At the forward end of a robot's shoulder travel, a polyurethane buffer on the arm runs against a lug on the cast-iron housing. Design the hard seat between them.

The lug has a flat, sloping face, left as cast and about 92 x 58 mm, with two M5 threads 40 mm apart; the point midway between them is the datum. The buffer's face is 80 x 50 mm, its long side in line with the threads, and meets yours parallel and central, but it swings in at 35 degrees to the square, up the lug. A rubber facing will be glued over the whole of your outer face, so that face must be flat with nothing standing out of it.

A hit at the full 130 degrees a second, with 130 kg at a reach of 2.55 m, brings about 5 kJ: 2.2 kJ from the load, the rest from the arm and the motor's rotor. If the buffer gives 22 mm, the force rises to about 455 kN. Hits are rare. The part is exposed to dust and oil mist, and 150 are needed a year.

The push goes through the pad into the lug. On 70 x 46 mm, 455 kN makes 141 MPa, and C45 yields at about 340 MPa. The screws settle the thickness instead.

The stop as drawn does not bear a hit at full speed. On the buffer's own face 455 kN makes 114 MPa, far more than polyurethane or the rubber facing stands. No pad cures that: the force comes from the buffer, and the brief sets both the buffer and the lug. The lead engineer is asked to choose between two stops for 5 kJ.

The first is a larger polyurethane buffer. Squeezed by 30%, hard polyurethane pushes back with about 15 MPa and takes about 2.25 J per cm3, so 5 kJ needs 2.2 litres, ten times the present block. At 150 x 150 x 100 mm it pushes with about 340 kN. That is too big for the lug's 92 x 58 mm, so the lug must grow with it and be sized for its force.

The second is a steel tube that folds by 40 mm at a steady 125 kN. It loads the lug far less and suits rare hits, so it is proposed first. But it needs a guide, as the arm turns while it folds, and the tube and the rubber facing must be renewed after each hit.

The slanting swing also drags the pad up the lug. If only a tenth of the push gets past the friction under the pad, 45 kN falls on two M5 screws, which shear at about 14 kN in class 8.8. The faces of the lug and the buffer must be turned 35 degrees, square to the swing; then the screws only hold the pad in place. Both stops need that. Until one is chosen, the pad is not to be ordered. Until that one is fitted, with both faces turned, the stop is not to be relied on at full speed. The model shows the pad for the brief's buffer and lug; its outline is to be matched to the chosen stop.

An M5 head is 5 mm high and has to lie below the glued face. The counterbores are 5.2 mm deep and 10 mm wide. With 2.8 mm of steel left under the heads, the pad is 8 mm thick.

It is a plain block of C45, sawn from flat bar, drilled, counterbored and painted. The outline stays 5 mm inside the buffer's length and 2 mm inside its width on each side, so the buffer covers the whole pad.

The model, in build123d:

```python
"""Stop pad."""

import math
from typing import NamedTuple
from build123d import *

ADD = Mode.ADD
CUT = Mode.SUBTRACT
ALONG_Z = Plane.XY


def corners(width, height):
    return tuple((a * width / 2, b * height / 2) for a, b in ((1, 1), (-1, 1), (-1, -1), (1, -1)))


class Bolts(NamedTuple):
    """A set of screws. Their heads bear at the level head of the plane, on the side way; the thread begins grip further in."""
    name: str
    on: Plane
    spots: tuple
    size: int
    length: float
    head: float
    way: int
    grip: float
    sunk: float = 0  # depth of the counterbore or spot face


class Holes(NamedTuple):
    """Plain or tapped holes from the level mouth to the level end; a pitch makes them threads."""
    on: Plane
    spots: tuple
    d: float
    mouth: float
    end: float
    pitch: float = 0
    blind: bool = False


CLEARANCE = {3: 3.4, 4: 4.5, 5: 5.5, 6: 6.6, 8: 9, 10: 11, 12: 13.5, 16: 17.5}  # ISO 273
COUNTERBORE = {4: 8, 5: 10, 6: 12, 8: 14, 10: 18, 12: 20}
STOP_FACE = Plane((-2, -485, 101), (1, 0, 0), (0, -5, -3))
STOP_SIZE = (70, 46, 8)
STOP_BOLTS = Bolts("Stop pad screw", STOP_FACE, ((-20, 0), (20, 0)), 5, 12, 2.8, 1, 2.8, STOP_SIZE[2] - 2.8)  # under the facing


def outline(points, on=Plane.XY):
    """A closed sketch through (x, y) or (x, y, corner radius)."""
    flat = [Vector(p[0], p[1]) for p in points]
    ends = []
    for k, p in enumerate(points):
        here, radius = flat[k], p[2] if len(p) > 2 else 0
        back, ahead = (flat[k - 1] - here).normalized(), (flat[(k + 1) % len(flat)] - here).normalized()
        half = math.acos(max(-1, min(1, back.dot(ahead)))) / 2
        run = radius / math.tan(half)
        ends.append((here + back * run, here + (back + ahead).normalized() * (radius / math.sin(half) - radius) if radius else None, here + ahead * run))
    with BuildSketch(on) as sketch:
        with BuildLine():
            for k, (start, middle, end) in enumerate(ends):
                if middle is not None:
                    ThreePointArc(start, middle, end)
                Line(end, ends[(k + 1) % len(ends)][0])
        make_face()
    return sketch.sketch


def oblong(width, height, radius=0):
    return [(x, y, radius) for x, y in corners(width, height)]


def turned(profile, on=ALONG_Z, mode=ADD):
    """Revolves (diameter, level[, corner radius]) about the plane's normal."""
    revolve(outline([(p[0] / 2, *p[1:]) for p in profile], Plane(on.origin, on.x_dir, -on.y_dir)), Axis(on.origin, on.z_dir), mode=mode)


def prism(shape, start, end, on=ALONG_Z, mode=ADD, edge=0, bevel=0, taper=0):
    """Extrudes an outline, or a sketch drawn on XY, between two levels; edge rounds the rims of both ends, bevel chamfers them."""
    sketch = on.offset(start) * (outline(shape) if isinstance(shape, list) else shape)
    with BuildPart() as solid:
        extrude(sketch, abs(end - start), on.z_dir * math.copysign(1, end - start), taper=taper)
        if edge or bevel:
            rims = solid.edges().group_by(Axis(on.origin, on.z_dir))
            fillet(rims[0] + rims[-1], edge) if edge else chamfer(rims[0] + rims[-1], bevel)
    add(solid.part, mode=mode)


def place(on, level, way=1, turn=0, spot=(0, 0)):
    """Where a piece stands whose z lies along the plane's normal (way 1) or against it."""
    return on.location * Pos(*spot, level) * Rot(0, 0, turn) * Rot(0 if way > 0 else 180, 0, 0)


def clear(bolts):
    """The clearance holes of a set of screws."""
    return Holes(bolts.on, bolts.spots, CLEARANCE[bolts.size], bolts.head, bolts.head - bolts.way * bolts.grip)


def sunk(bolts):
    """Their counterbores."""
    return Holes(bolts.on, bolts.spots, COUNTERBORE[bolts.size], bolts.head + bolts.way * bolts.sunk, bolts.head)


def moved(holes, on, by=0):
    """The same holes in a piece that is drawn about another plane, its levels by lower."""
    return holes._replace(on=on, mouth=holes.mouth - by, end=holes.end - by)


def tap_drill(holes):
    return round(holes.d - holes.pitch + 0.001, 1) if holes.d < 14 else holes.d - holes.pitch


def drill(*sets):
    """Blind holes end in the drill's point; under a blind thread the drill goes three pitches on."""
    tools = []
    for holes in sets:
        depth, core = abs(holes.mouth - holes.end), tap_drill(holes)
        profile = [(0, 0), (holes.d, 0), (holes.d, -depth)]
        if holes.blind:
            depth += 3 * holes.pitch
            profile += [(core, -abs(holes.mouth - holes.end)), (core, -depth)] if holes.pitch else []
            depth += core / 2 * math.tan(math.radians(31))
        with BuildPart() as tool:
            turned(profile + [(0, -depth)])
        tools += [place(holes.on, holes.mouth, holes.mouth - holes.end, spot=spot) * tool.part for spot in holes.spots]
    add(tools, mode=CUT)


STOP_HOLES = (moved(sunk(STOP_BOLTS), ALONG_Z), moved(clear(STOP_BOLTS), ALONG_Z))

with BuildPart() as pad:
    prism(oblong(*STOP_SIZE[:2]), 0, STOP_SIZE[2])
    drill(*STOP_HOLES)

result = pad.part
```
